- Job: a visible, moving eye, 28 mm across; one design serves left and right. Datum: the ball's centre, z along the gaze, y up.
- It turns ±45° about y on a shoulder screw from below: shoulder 4 × 6 mm, head 7 mm.
- The screw holds it to a tongue, 6 mm wide and 5 mm thick, centred on the datum. The tongue comes from behind, passes the axis and ends 3 mm in front of it. It tilts ±45° about x and carries the ball with it, to look up and down.
- A link, 1.9 mm thick with its underside at y = −4.6, drives it by a 2 mm grooved pin at z = −9.5. The link tilts with the tongue, and keeps its direction to it while the ball turns.
- The front takes an iris 12.94 mm across, with its back at z = 11.
- One eye also holds a camera, 7 mm across, from z = 4.6 forward, with a thin lead to the rear.
- A lid sweeps at 14.5 mm radius.
- No opening may show at any gaze. Four a year.

What shows must be a smooth, true sphere, so the ball is turned from white ABS and carries no layer lines. Everything mechanical enters from behind, above or below.

A wedge-shaped pocket, 47° to each side, lets the ball turn 45° about the tongue. Its inner end has a 3.6 mm radius, 0.6 mm clear of the tongue. The pocket is open at the top and back, so the ball slips up over the tongue from below, and front and sides stay whole. Further back a step goes down to y = −4.9, 0.3 mm under the link.

The pivot hole is 4.03 mm. Between tongue and screw head the ball is 5.75 mm thick, against a 6 mm shoulder, so it turns freely when the screw is tight. A 7.4 mm counterbore sinks the head. The link's pin presses into a 2 mm hole.

The front is bored 13 mm for the iris and 7.1 mm for the camera, with a small hole to the pocket for its lead. The back is cut flat at z = −12.5.

The model, in FreeCAD:

```python
"""Eyeball. It slips up over the tongue, and hangs on a shoulder screw. Its front and sides are whole.
It looks along z, and y is up. DOWN, FRONT and BACK are named for the whole robot: in the ball's axes they point back, down and up."""

from math import cos, radians, sin, sqrt, tan

import FreeCAD as App
import Part
from FreeCAD import Vector

EYE_R = 14
CRADLE_T = 5
EYE_LEVER = 9.5
EYE_BACK = 12.5
LENS_D = 13
LENS_Y = 11
CAMERA_D = 7
CAMERA_Y = 4.6
POCKET_R, POCKET_ANGLE, POCKET_FLOORS, POCKET_STEP = 3.6, 47, (-2.7, -4.9), 6.7  # in the eyeball, for the tongue and, behind the step, the link
PIVOT, PIVOT_HEAD = (4, 6), (7, 3, 2)  # the shoulder screw: its shoulder, across and long; its head, across, high and key
RUNNING = 0.03  # a reamer's oversize for the hole that turns on the screw's shoulder


def drilled(holes):
    """The room of holes (mouth, way in, diameter, depth)."""
    return [Part.makeCylinder(d / 2, depth, Vector(*at), way) for at, way, d, depth in holes]


DOWN = Vector(0, 0, -1)
FRONT = Vector(0, -1, 0)
BACK = Vector(0, 1, 0)
LENS_RIM = sqrt(EYE_R ** 2 - LENS_D ** 2 / 4)
EYE_INSIDE = [(LENS_D / 2, LENS_Y), (CAMERA_D / 2 + 0.05, LENS_Y), (CAMERA_D / 2 + 0.05, CAMERA_Y), (0, CAMERA_Y)]
PIVOT_SEAT = -CRADLE_T / 2 - PIVOT[1] + 0.05
EYE_HOLES = [((0, CRADLE_T / 2 + 0.2, CAMERA_Y), DOWN, 1.5, 2), ((0, POCKET_FLOORS[0], 0), FRONT, PIVOT[0] + RUNNING, 7), ((0, POCKET_FLOORS[1], -EYE_LEVER), FRONT, 2, 6)]  # the camera's lead, the pivot, the link's pin
PIVOT_BORE = PIVOT_HEAD[0] + 0.4


def eye_pocket(height):
    """A wedge that opens to the back; it stays behind skin and lid through the whole gaze."""
    a = radians(POCKET_ANGLE)
    apex, far = POCKET_R / sin(a), EYE_R + 4
    half = (apex + far) * tan(a)
    right = Vector(POCKET_R * cos(a), height, POCKET_R * sin(a))
    left = Vector(-right.x, height, right.z)
    nose = Part.Arc(left, Vector(0, height, POCKET_R), right).toShape()
    sides = Part.makePolygon([right, Vector(half, height, -far), Vector(-half, height, -far), left])
    return Part.Face(Part.Wire([nose] + sides.Edges))


rear = Vector(sqrt(EYE_R ** 2 - EYE_BACK ** 2), 0, -EYE_BACK)
rim = Vector(LENS_D / 2, 0, LENS_RIM)
skin = Part.Arc(rear, Vector(EYE_R, 0, 0), rim).toShape()
inside = Part.makePolygon([rim] + [Vector(r, 0, z) for r, z in EYE_INSIDE] + [Vector(0, 0, -EYE_BACK), rear])
ball = Part.Face(Part.Wire([skin] + inside.Edges)).revolve(Vector(0, 0, 0), Vector(0, 0, 1), 360)

ball = ball.cut(eye_pocket(POCKET_FLOORS[0]).extrude(BACK * (2 * EYE_R)))
behind_step = Part.makeBox(60, 60, 30 - POCKET_STEP, Vector(-30, -30, -30))
ball = ball.cut(eye_pocket(POCKET_FLOORS[1]).extrude(BACK * 3).common(behind_step))
for hole in drilled([*EYE_HOLES, ((0, PIVOT_SEAT, 0), FRONT, PIVOT_BORE, EYE_R)]):
    ball = ball.cut(hole)

result = ball.removeSplitter()
Part.show(result)
```
